When a 3 kg robot backs into its station, a fixed water nozzle has to find the valve of its tank. Design the guide in the robot's tail that brings them together.

Depths are from the tail's outer face, on the valve's axis. The wall there is 2.2 thick, curved to a radius of 171, and leans by 3 degrees; it has a round hole of 20.1. The valve's soft face, 9.2 across, lies 7.3 deep. The nozzle is 5.6 across and tapers over its last 6 to 3.4 at its tip, which stops 10.4 deep. The docked robot's tail is raised by 7 degrees, so the level nozzle comes in from below the axis at that angle. It may arrive up to 6 off the axis in any direction, and must end within 0.5 of it.

The robot pushes with 15 N at most, and its tail can slide sideways. Water drips here. We need 50,000 a year.

The nozzle is fixed, so the guide must move the robot. A cone at 45 degrees turns the push into an equal side force, less friction, and the tail slides across.

The mouth is 17 across inside, and its middle lies 0.5 below the axis, like the throat's. A tip of 1.7 radius that arrives 6 off reaches 7.7 from the axis, still inside the mouth, whose nearest edge is 8 off. The throat is 5.7. At 45 degrees this takes 5.65 of depth. With the mouth set 0.5 inside the face, the throat ends at 6.2, about 1 short of the valve.

The nozzle stops with its taper in the throat, 1.7 + 1.1 × 4.2 / 6 = 2.47 in radius, and its slant puts it 4.2 × tan 7° = 0.5 below the axis there. A throat of 6.6 on the axis would leave 0.8 all round, and the tip could end 0.8 + 0.5 = 1.3 too high. So the throat is 5.7 and the whole cone sits 0.5 low. That leaves the nozzle 2.85 − 2.47 = 0.38 all round; with the collar's 0.05 of play in the wall's hole, the tip ends within 0.45 of the axis. The funnel now has a right way up: upside down, it would let the tip end 1.4 off. A pip on the back of the flange marks its top, where it is seen as the funnel is bonded in.

A collar 20 across fills the wall's hole. A flange 22.8 across and 1.5 thick, 2.4 behind the mouth to leave room for the wall's curve and lean, is bonded behind the wall. The push pulls on about 91 mm² of bond, 15 / 91 = 0.16 MPa. It acts up to 7.7 off the axis, and the ring's section modulus is 461 mm³, so the edge takes 15 × 7.7 / 461 = 0.25 more, 0.41 MPa in all, still little for a structural glue. The flat flange stands 0.1 off the leaning wall at the top and 1.3 at the bottom, so the glue must fill that wedge: a two-part acrylic paste, not solvent cement. ABS bonds well and moulds in one piece, parted at the flange.

CAD program (CadQuery, mm):

```python
"""Refill funnel. It catches the station's nozzle up to 6 off its middle, and steers the tail onto it. Its mouth lies on z = 0, its top at -y."""

import cadquery as cq

FUNNEL_D = 20
FUNNEL_THROAT = 5.7
FUNNEL_DROP = 0.5  # the cone lies this far below the axis, as the nozzle comes in from below

r, throat = FUNNEL_D / 2, FUNNEL_THROAT / 2
edge = throat + FUNNEL_DROP  # the throat's lowest point, from the axis
depth = r - 1 - edge

body = (
    cq.Workplane("XZ")
    .polyline([(0, 0), (r, 0), (r, -2.4), (r + 1.4, -2.4), (r + 1.4, -3.9), (edge + depth - 1.7, -3.9), (edge + 2.2, -depth), (0, -depth)])
    .close()
    .revolve(360, (0, 0), (0, 1))
)

# at 45 degrees; it runs out by 1 at both ends
cone = cq.Solid.makeCone(throat - 1, throat + depth + 1, depth + 2, pnt=cq.Vector(0, FUNNEL_DROP, -depth - 1))

# a pip marks the top
pip = cq.Solid.makeCone(0.8, 1.2, 1, pnt=cq.Vector(0, 0.6 - r, -3.9 - 0.5))

result = body.cut(cq.Workplane(obj=cone)).union(cq.Workplane(obj=pip))
```
